Inside a window lock, a toothed quadrant must push two steel strips together through 16.5 mm, with up to 952 N that may all fall on either strip. Taking x along the sash from the quadrant's axis and y inward from the sash face, the quadrant sits at y 22 with four 25 degree teeth of module 1.75, pitch radius 10.5 mm and tip radius 12 mm; at the start its first tooth points straight at the sash face and the other three follow in 30 degree steps towards -x, and it drives the strips towards +x; the front strip lies at y 2.6 to 4.6 with a window at x -24, and the back strip lies at y 8.9 to 10.9, begins at x 6.5 and has a window at x 11, both windows being 4.1 mm long and 5.2 mm wide. The space between housing walls is 10 mm wide and runs from y 6.4 to 13.1 at the quadrant, and 300,000 pieces are needed a year.

Hardened sintered steel suits a toothed block whose outline is the same all along the pressing axis. The body is 9.6 mm wide and the two dogs 4.8 mm, so the press tool has few levels.

Four gaps, 3.3 mm deep, take the quadrant's teeth and leave 3.2 mm of body under them. A post reaches forward into the front strip. With 952 N acting 2.85 mm from its root, a section 4 by 4.8 mm sees about 210 MPa, and a 1.6 mm gusset backs it.

A tail 2.3 mm thick passes in front of the back strip and ends in a hook. The hook's force is 2.2 mm off the tail's middle, which gives 250 MPa of bending and 43 of direct stress. Both dogs are 4 mm long, so they have 0.1 mm of play in their windows.

The part in FreeCAD (millimetres):

```python
"""Drive rack."""

from math import pi, radians, tan
import FreeCAD as App
import Part
from FreeCAD import Vector

PLATE_T = 2
JOG = 0.5
BACKSET = 22
ARM_Y = 12
WALL = 1
PLAY, ROOM = 0.1, 0.2  # a side, on the faces that carry a load and on the others
OVERRUN = 0.8  # gap between the block and the end of the back strip
BAR_T = 2  # thickness of both strips
BAR_W = 9.6
MAIN_X = 6.5
FRONT_Y = PLATE_T + PLAY + BAR_T / 2  # CAM_Y is the middle plane of the front strip at its window, BACK_Y that of the back strip
CAM_Y = FRONT_Y + JOG
BACK_Y = ARM_Y - WALL - PLAY - BAR_T / 2
FOLLOWER_MODULE, FOLLOWER_COUNT, FOLLOWER_TEETH, PRESSURE_ANGLE = 1.75, 12, 4, 25
ADDENDUM = 1.5
DEDENDUM = 1.8
ROOT_R = 0.4
FOLLOWER_R, FOLLOWER_PITCH = FOLLOWER_MODULE * FOLLOWER_COUNT / 2, pi * FOLLOWER_MODULE
POST_X, HOOK_X, DOG_L, DOG_W, GUSSET = 24, 11, 4, 4.8, 1.6  # the rack's dogs, in the front strip and the back strip
RACK_FRONT, RACK_BACK = 6.5, BACKSET - FOLLOWER_R + ADDENDUM
RACK_START, RACK_END = -POST_X - DOG_L / 2, HOOK_X + DOG_L / 2


def prism(points, width):
    """A solid of the given outline, centred on the XY plane."""
    wire = Part.makePolygon([Vector(x, y, -width / 2) for x, y in points + points[:1]])
    return Part.Face(wire).extrude(Vector(0, 0, width))


def rack_outline():
    """A toothed block with a tail that lies in front of the back strip."""
    depth, slope = ADDENDUM + DEDENDUM, tan(radians(PRESSURE_ANGLE))
    tail_y, block_end = BACK_Y - BAR_T / 2 - PLAY, MAIN_X - OVERRUN
    mouth = FOLLOWER_PITCH / 4 + ADDENDUM * slope  # half widths of a tooth gap
    root = mouth - depth * slope
    points = [(RACK_START, RACK_FRONT), (RACK_END, RACK_FRONT), (RACK_END, tail_y),
              (block_end, tail_y), (block_end, RACK_BACK)]
    for k in range(FOLLOWER_TEETH):
        x = -k * FOLLOWER_PITCH
        points += [(x + mouth, RACK_BACK), (x + root, RACK_BACK - depth),
                   (x - root, RACK_BACK - depth), (x - mouth, RACK_BACK)]
    points.append((RACK_START, RACK_BACK))
    return points


def rack_dogs():
    """The post reaches forward into the front strip, with a gusset behind it; the hook reaches back into the back strip."""
    side, tip = RACK_START + DOG_L, CAM_Y - BAR_T / 2 + PLAY
    post = prism([(RACK_START, tip), (side, tip), (side, RACK_FRONT - GUSSET), (side + GUSSET, RACK_FRONT),
                  (RACK_START, RACK_FRONT)], DOG_W)
    hook = Part.makeBox(DOG_L, BAR_T, DOG_W,
                        Vector(HOOK_X - DOG_L / 2, BACK_Y - PLAY - BAR_T / 2, -DOG_W / 2))
    return [post, hook]


def is_rounded(edge):
    """True for the upright edges of the teeth and the block, behind the front face and short of the tail's end."""
    a, b = edge.Vertexes[0].Point, edge.Vertexes[-1].Point
    upright = abs(a.z - b.z) > BAR_W / 2
    return upright and a.x < MAIN_X and a.y > RACK_FRONT + ROOM


block = prism(rack_outline(), BAR_W)
block = block.makeFillet(ROOT_R, [e for e in block.Edges if is_rounded(e)])
rack = block.fuse(rack_dogs()).removeSplitter()

result = rack
Part.show(result)
```
